- Function: part a wet battery bay from the sealed electrics next to it, inside one folded sheet box, and hold the battery's dock.
- The box is 128 mm wide inside, with 2 mm bend radii under its roof. It is 78 mm from the roof's inner face to the open edge, where a lid gasket must seal on this part too.
- Sizes across run from the box's middle, heights from the roof's inner face.
- Two M4 studs hang from the roof at ±40, 13 mm from the part's bay side toward the electrics.
- Two press-in nuts for the lid's screws reach 10 mm into the box, one from each side wall, 70 mm down and 18 mm from the part's bay side toward the electrics.
- The dock lies on the bay side, and its own face gasket seals it to this part. Its 68 × 24 mm boss passes through, centred at −8 across and 38 down. Its M4 threads are at ±50, 38 down.
- It must bear the push of a 2.9 kg battery being docked, which slides in along the wall, from minus to plus across.
- Sealant may close the edges. 100 a year.

A wall with one folded foot can be dropped onto the roof studs and nutted from the electrics side, so the box needs no further holes for it. It goes in 12 mm toward the bay, so that the foot passes the lid's nuts, and moves back between them and the studs. I use 2 mm 5052-H32, laser-cut, folded once and powder coated.

The wall is 127.4 mm wide. That leaves 0.3 mm a side for fitting, and a bead of sealant closes it easily. The bead must also run along the fold under the roof, and fill the gap at each end of it, which is 2 mm wide and 4 mm high. It reaches the box's open edge, where the lid's gasket presses on it.

The foot is 20 mm deep and only 124 mm wide, so it lies flat between the box's inner bend radii. Its two 4.5 mm holes take the studs.

The window is 69 × 25 mm, half a millimetre larger all round than the dock's boss. A 4.5 mm hole on each side takes a dock screw, so the docking push goes into the wall close to the boss.

CAD program (CadQuery, mm):

```python
"""Bulkhead. Parts the pack's bay from the electrics, and carries the dock.

z runs down from the roof's outer face, 2 mm above its inner face. The part's bay side lies at y = 6, and the electrics toward +y.
"""

import math
import cadquery as cq

M4_CLEAR = 4.5
SHEET_T = 2  # boxes; also their bend radius
BATTERY_W, BATTERY_H, BULKHEAD_Y, BULKHEAD_FLANGE = 132, 80, 6, 20  # an open bay for the pack, and a sealed room beyond the bulkhead
CORNER_GAP = 0.3
DOCK_BOSS = (68, 6, 24)
DOCK_BOSS_AT = (-8, 40)
DOCK_SCREWS = 100

BULKHEAD_STUDS = [(side * DOCK_SCREWS / 2, BULKHEAD_Y + 0.65 * BULKHEAD_FLANGE) for side in (-0.8, 0.8)]
DOCK_HOLES = [(side * DOCK_SCREWS / 2, DOCK_BOSS_AT[1]) for side in (-1, 1)]
BULKHEAD_W, BULKHEAD_FLANGE_W = BATTERY_W - 2 * (SHEET_T + CORNER_GAP), BATTERY_W - 4 * SHEET_T
DOCK_WINDOW = (DOCK_BOSS[0] + 1, DOCK_BOSS[2] + 1, 1)

top = 3 * SHEET_T

# flange and its bend, in edge view
bend_y = BULKHEAD_Y + 2 * SHEET_T
flange_end = BULKHEAD_Y + BULKHEAD_FLANGE
inner, outer = (r * math.sqrt(0.5) for r in (SHEET_T, 2 * SHEET_T))
flange = (
    cq.Workplane("YZ")
    .moveTo(BULKHEAD_Y, top)
    .threePointArc((bend_y - outer, top - outer), (bend_y, top - 2 * SHEET_T))
    .lineTo(flange_end, top - 2 * SHEET_T)
    .lineTo(flange_end, top - SHEET_T)
    .lineTo(bend_y, top - SHEET_T)
    .threePointArc((bend_y - inner, top - inner), (BULKHEAD_Y + SHEET_T, top))
    .close()
    .extrude(BULKHEAD_FLANGE_W / 2, both=True)
)
studs = cq.Workplane("XY").pushPoints(BULKHEAD_STUDS).circle(M4_CLEAR / 2).extrude(top)

# upright sheet, with the dock's window and screw holes
window = (
    cq.Workplane("XZ", origin=(0, BULKHEAD_Y, 0))
    .center(*DOCK_BOSS_AT)
    .rect(*DOCK_WINDOW[:2])
    .extrude(-SHEET_T)
    .edges("|Y")
    .fillet(DOCK_WINDOW[2])
)
wall = (
    cq.Workplane("XZ", origin=(0, BULKHEAD_Y, 0))
    .pushPoints([(0, (top + BATTERY_H) / 2)])
    .rect(BULKHEAD_W, BATTERY_H - top)
    .pushPoints(DOCK_HOLES)
    .circle(M4_CLEAR / 2)
    .extrude(-SHEET_T)
    .cut(window)
)

result = wall.union(flange.cut(studs))
```
